This part joins a drone's splayed landing leg to the flat underside of its hub. Datum: the point where the leg's axis meets that underside.

- Leg: tube, 16 mm outside, leaning 19.5° from vertical, outward going down. Its upper end is 10 mm from the datum along the axis. A 3.4 mm hole crosses it fore and aft, 22 mm from the datum.
- Hub plate: 2 mm thick, with 4.5 mm holes at the datum and at 17.5 mm inboard, 5 mm to each side. Screws go in from above.
- A landing pushes the foot upward with 480 N, 151 mm outboard of the datum.
- A bent leg must come out with hand tools while this part stays on the hub.
- Wet with dew and spray. Yearly need: 1,200.

The landing load tries to prise the joint off the plate about its outboard edge: 480 N × (151 - 11) mm is 67 N m. Screws close under the leg would have a poor lever, so a lug reaches about 25 mm inboard, past the two inboard holes, which lie 28.5 mm from that edge. Each of those screws then takes about 1.2 kN, which M4 carries.

I mill it from a block of 6061-T6. The seat is faced 19.5° off square to the bore on an angle plate, and the three M4 threads are tapped square to it. The lug is about 8 mm deep at the screws, which gives full use of their threads.

The bore is 16.1 mm and takes 26 mm of leg, with a small chamfer at its mouth. The boss round it is 21 mm across with flats 20 mm apart, which give the cross-bolt's head and nut a square seat. One bolt out, and the socket lets the leg go.

The part in build123d (millimetres):

```python
"""Leg socket. Its z runs up the leg; the seat on the hub leans by the splay."""

from build123d import *

M3_CLEAR = 3.4
LEG_BORE = 16.1
SPLAY = 19.5
BOSS_R, BOSS_FLATS, LEG_SOCKET_L, LEG_SOCKET_SEAT, LEG_SOCKET_BOLT, LEG_LUG, LEG_LUG_Z = 10.5, 20, 36, 10, 22, 24, -2
LEG_SCREWS = [(0, 0), (-17.5, 5), (-17.5, -5)]
OVER = Rot(180, 0, 0)
FORWARD = Rot(90, 0, 0)  # turns +z to -y


def boss_outline(both_ways=False):
    with BuildSketch() as s:
        Circle(BOSS_R)
        Rectangle(BOSS_FLATS if both_ways else 3 * BOSS_R, BOSS_FLATS, mode=Mode.INTERSECT)
    return s.sketch


def lug_outline():
    with BuildSketch() as s:
        add(boss_outline())
        Rectangle(LEG_LUG, BOSS_FLATS, align=(Align.MAX, Align.CENTER))
        fillet(s.vertices().group_by(Axis.X)[0], 3)
    return s.sketch


with BuildPart() as p:
    extrude(Pos(0, 0, -LEG_SOCKET_L) * boss_outline(), LEG_SOCKET_L)
    extrude(Pos(0, 0, LEG_LUG_Z) * lug_outline(), LEG_LUG)
    split(bisect_by=Plane(Rot(0, SPLAY, 0)), keep=Keep.BOTTOM)
    with Locations(Pos(0, 0, -LEG_SOCKET_L) * OVER):
        CounterSinkHole(LEG_BORE / 2, LEG_BORE / 2 + 0.5, LEG_SOCKET_L - LEG_SOCKET_SEAT, 90)
    with Locations(*[Rot(0, SPLAY, 0) * Pos(x, y, 0) for x, y in LEG_SCREWS]):
        Hole(2, 13)
    with Locations(Pos(0, 0, -LEG_SOCKET_BOLT) * FORWARD):
        Cylinder(M3_CLEAR / 2, 30, mode=Mode.SUBTRACT)

result = p.part
```
